A robot arm hangs from a fork whose two flat arms turn round a pair of shoulder servos. The fork's outer side is open. Close it, so that a door frame or a hand can't reach the servos, and tie the two arms together.

Datum: the servos' axis, midway between the arms; x outward, y along the axis, z up, mm. The fork arms' inner faces are at y ±44; they are 3 thick and have M2.5 clearance holes at x 19, z 9 and −11.

What stands still between the arms ends at y ±40 and, in the sector that the fork's outer side sweeps, comes no further than 24 from the axis. The servo horns, 24 across, fill the gaps from y ±40 to ±44. The fork turns 110° round all this.

Allow a 50 N knock on the middle of the outer face. Four pieces a year, bare metal, used indoors.

A strap bent to a U fits between the fork's arms and closes the side. I use 3 mm 5052, laser-cut, 28 mm high, with two bends of 5 mm inside radius.

The legs' outer faces lie at y ±44 on the fork's arms, and their inner faces at ±41, 1 mm outside the standing parts. They start at x 14, 2 mm beyond the horns' rims. The back's inner face is at x 37, so the standing parts, which reach 24 mm from the axis, keep 13 mm of air.

Screws come through the fork's arms from outside. The legs are tapped M2.5, because no nut would fit in that 1 mm gap; 3 mm of metal gives over six turns.

A 50 N knock on an 88 mm span bends the back with 50 × 88 / 4 = 1,100 N mm. Over 28 × 3² / 6 = 42 mm³ that is 26 MPa, far below yield.

The part in build123d (millimetres):

```python
"""Fork guard."""

from collections import namedtuple
from build123d import *

SIDES = (-1, 1)
X, Y, Z = Vector(1, 0, 0), Vector(0, 1, 0), Vector(0, 0, 1)
DOWN = (Align.CENTER, Align.CENTER, Align.MAX)
PLATE = 3
DOWEL_D = 2.5


def both(spots):
    """Spots and their mirror images across the second coordinate's zero."""
    return [(a, side * b) for a, b in spots for side in SIDES]


def on_y(spots, y):
    return [(x, y, z) for x, z in spots]


Plug = namedtuple("Plug", "name long thick")
BUS_PLUG, POWER_PLUG = Plug("Bus plug", 10, 4), Plug("Power plug", 16, 5.5)  # 3 A; XT30 (2+2), 15 A and 30 A at a peak
Servo = namedtuple("Servo", "long wide high nose corner horn_d horn_t circle m face_holes side_holes sockets idler stop plug dowel vents",
                   defaults=((), (), False, 0, BUS_PLUG, 0, False))
ROLL_SERVO = Servo(47, 30, 37, 10.5, 1.5, 24, 4, 15, 2.5, both([(12, 11), (26, 11)]), [(x, z) for x in (6, 30) for z in (-7, -30)],
                   [((36.5, -5.5, -18.5), X), ((36.5, 5.5, -18.5), X), ((18, 0, -37), -Z)], plug=POWER_PLUG, dowel=DOWEL_D)
BLOCK_HALF = 40
FORK_HALF = BLOCK_HALF + ROLL_SERVO.horn_t
GUARD_HOLES = [(19, 9), (19, -11)]
GUARD_X, GUARD_Z, GUARD_R = (14, 40), (-15, 13), 5


def at(origin, z=Z, x=None):
    return Plane(origin, x_dir=x, z_dir=z).location


def drill(points, way, d, depth):
    """Holes from these mouths into the piece; way points out of it."""
    with Locations(*[at(point, way) for point in points]):
        Cylinder(d / 2, depth, align=DOWN, mode=Mode.SUBTRACT)


def rectangle(x0, x1, y0, y1, mode=Mode.ADD):
    with Locations(((x0 + x1) / 2, (y0 + y1) / 2)):
        Rectangle(abs(x1 - x0), abs(y1 - y0), mode=mode)


def block(x0, x1, y0, y1, z0, z1, mode=Mode.ADD):
    with Locations(((x0 + x1) / 2, (y0 + y1) / 2, (z0 + z1) / 2)):
        Box(abs(x1 - x0), abs(y1 - y0), abs(z1 - z0), mode=mode)


def flange(start, end, out, up, t, height, r=None):
    """Bends a sheet up by 90 degrees at the edge from start to end of its inner face; height is measured outside."""
    r, start, end = r or t, Vector(start), Vector(end)
    with BuildSketch(Plane(start, x_dir=out, z_dir=out.cross(up)), mode=Mode.PRIVATE) as section:
        with Locations((0, r)):
            Circle(r + t)
            Circle(r, mode=Mode.SUBTRACT)
        rectangle(0, r + t, -t, r, Mode.INTERSECT)
        rectangle(r, r + t, r, height - t)
    extrude(section.sketch, amount=(end - start).length, dir=(end - start).normalized())


with BuildPart() as guard:
    (near, far), (low, high), flat = GUARD_X, GUARD_Z, FORK_HALF - PLATE - GUARD_R
    block(far - PLATE, far, -flat, flat, low, high)
    for side in SIDES:
        flange((far - PLATE, side * flat, low), (far - PLATE, side * flat, high), Y * side, -X, PLATE, far - near, GUARD_R)
        drill(on_y(GUARD_HOLES, side * FORK_HALF), Y * side, 2.5, PLATE)

result = guard.part
```
